A robot's navigation scanner looks out through an open slot between two steel decks, and four identical supports hold the upper deck. Please design that support. With the lower deck's top as z = 0, the upper deck's underside is at 55 mm. Both decks are 4 mm thick and have a 6.6 mm hole on the support's axis. A 2 mm liner on the lower deck leaves a 16 mm hole round it.

The nearest supports stand 139 mm from the scanner's axis, and each may hide 7 degrees of its view at most. When somebody pushes the mast above, one support sees up to 300 N of pressure or 150 N of pull. The slot is in plain sight, stray reflections are unwelcome, and the air carries some disinfectant. We need 8,000 a year.

Seven degrees at 139 mm is 17 mm, and the liner leaves 16 mm. A round post of 14 mm hides 14 / 139 rad = 5.8 degrees, looks equally slim from every side and clears the liner by 1 mm.

The load doesn't set the size: 300 N on the 126 mm² round a thread is 2.4 MPa. The threads do. An M6 in each end leaves a 4 mm wall. It is cut 10.5 mm deep in a 13.5 mm drilling, so a 12 mm screw through the 4 mm deck gets 8 mm of thread and never bottoms.

I turn it from free-cutting steel, 55 mm long, because turned ends are square and equal lengths keep the decks parallel. Both rims have a 0.5 mm chamfer. Zinc with a black passivate protects it and keeps it dull.

The part in CadQuery (millimetres):

```python
"""Slot post."""

import math
import cadquery as cq

WALL = 3  # covers, tank and basin
BAND_Z = (270, 312)
PLATE_T = 4  # deck, shelf and top plate
DECK_Z = (214, 214 + PLATE_T)
ROOF_Z = (BAND_Z[0] + WALL, BAND_Z[0] + WALL + PLATE_T)
POST_TAP = (10.5, 13.5)  # depth of thread and of drill in the posts and guide rods
ROUND_POST, POST_CHAMFER = 14, 0.5


def tan(degrees):
    return math.tan(math.radians(degrees))


def tapped_end(d):
    """A blind tapped hole down from the XY plane: the thread, then the drill's core hole and point."""
    (thread, drill), core = POST_TAP, {6: 5, 5: 4.2, 4: 3.3, 3: 2.5}[d] / 2
    section = [(0, 0), (d / 2, 0), (d / 2, -thread), (core, -thread), (core, -drill), (0, -drill - core * tan(31))]
    return cq.Workplane("XZ").polyline(section).close().revolve(360, (0, 0), (0, 1))


SLOT_POST_L = ROOF_Z[0] - DECK_Z[1]
length = SLOT_POST_L

hole = tapped_end(6)
post = (
    cq.Workplane("XY")
    .circle(ROUND_POST / 2)
    .extrude(length)
    .faces("|Z")
    .edges()
    .chamfer(POST_CHAMFER)
    .cut(hole.mirror("XY"))
    .cut(hole.translate((0, 0, length)))
)

result = post
```
